In a robot's lift, a crank pulls a lever through a connecting rod, and the same lever pulls a second one through a tie rod. Both rods meet the lever on one pin.

- Lever eye: 12 mm bore, 14 mm thick. On the connecting rod's side it is recessed 16.5 mm across and 2 mm deep, and the bore starts there with a 0.5 mm chamfer. The pin must not turn in it.
- Each rod: 9 mm thick, with a bush of 12 mm bore, running 1 mm off the lever's face, one on each side.
- The rods must come off for repair without moving the pin.
- Connecting rod: 1.6 kN in normal work, 4.8 kN if the lift jams with the crank square to the rod, and more as the two come near one line. Tie rod: half of that.
- The rods swing some 25° to either side, many times a day, without lubrication.

One per robot, 300 a year.

Because there is a rod on each side, the pin has no head and is the same from either end. It is 40.9 mm long. A middle section of 12.03 mm presses into the lever, and the journals beyond it are 11.96 mm, so they run free in the bushes.

The recess leaves the connecting rod's pull 8 mm from firm support. In a jam with the crank square to the rod, the pin bends with 4800 × 8 / 170 = 226 MPa. Mild steel would be close to yield, so it is turned from 42CrMo4. Quenched and tempered to a yield of 900 MPa, that holds 900 × 170 / 8 = 19 kN. At 15° between crank and rod, the drive's peak torque already pulls with 4.8 / sin 15° = 18.5 kN, and nearer to one line it can bend the pin. So before the lift is used, its drive must be limited to a quarter of its peak torque within 30° of that line, where normal work needs a sixth at most. At 6° a quarter pulls with 1.2 / sin 6° = 11.5 kN, and from there to the line the crank moves the rod by less than 0.2 mm. The lift's shafts twist by 1 mm at the rod for some 20 kN, so this adds 4 kN at most, and the pin stays below its 19 kN. Hardening and grinding give the dry bushes a smooth surface, which they need at 1600 / (12 × 9) = 15 MPa.

A groove 9 mm across and 1.15 mm wide near each end takes a snap clip. It lies 0.3 mm outside the rod, so the rod is held without being pinched, and it comes off when the clip is pulled. Chamfered ends lead the pin into the eye and the bushes.

CAD program (OpenSCAD, mm):

```openscad
// Lever pin. Carries the connecting rod on one side of the rear lever and the tie rod on the other.

$fn = 96;

ARM_T = 14;
LINK_T = 9;
PIN_D = 12;
PIN_GROOVE = 9;
PIN_GROOVE_W = 1.15;
PRESS = 0.03;
PLAY = 0.04;
LEAD_IN = 0.5;

CLIP_AT = ARM_T + 1 + LINK_T + 0.3;  // the lever's eye and the rods are faced to thickness
PIN_END = CLIP_AT + PIN_GROOVE_W + 2;

// From the end of the press fit to the tip: journal, clip groove and lead-in.
tight = (PIN_D + PRESS) / 2;
free = (PIN_D - PLAY) / 2;
pin_shank = [
    [tight, ARM_T - 1],
    [free, ARM_T - 0.5],
    [free, CLIP_AT],
    [PIN_GROOVE / 2, CLIP_AT],
    [PIN_GROOVE / 2, CLIP_AT + PIN_GROOVE_W],
    [free, CLIP_AT + PIN_GROOVE_W],
    [free, PIN_END - LEAD_IN],
    [free - LEAD_IN, PIN_END],
    [0, PIN_END]
];

// The same shank on the other side of the arm.
opposite_shank = [
    for (i = [len(pin_shank) - 1 : -1 : 0])
        [pin_shank[i][0], ARM_T - pin_shank[i][1]]
];

rotate_extrude()
    polygon(concat(opposite_shank, pin_shank));
```
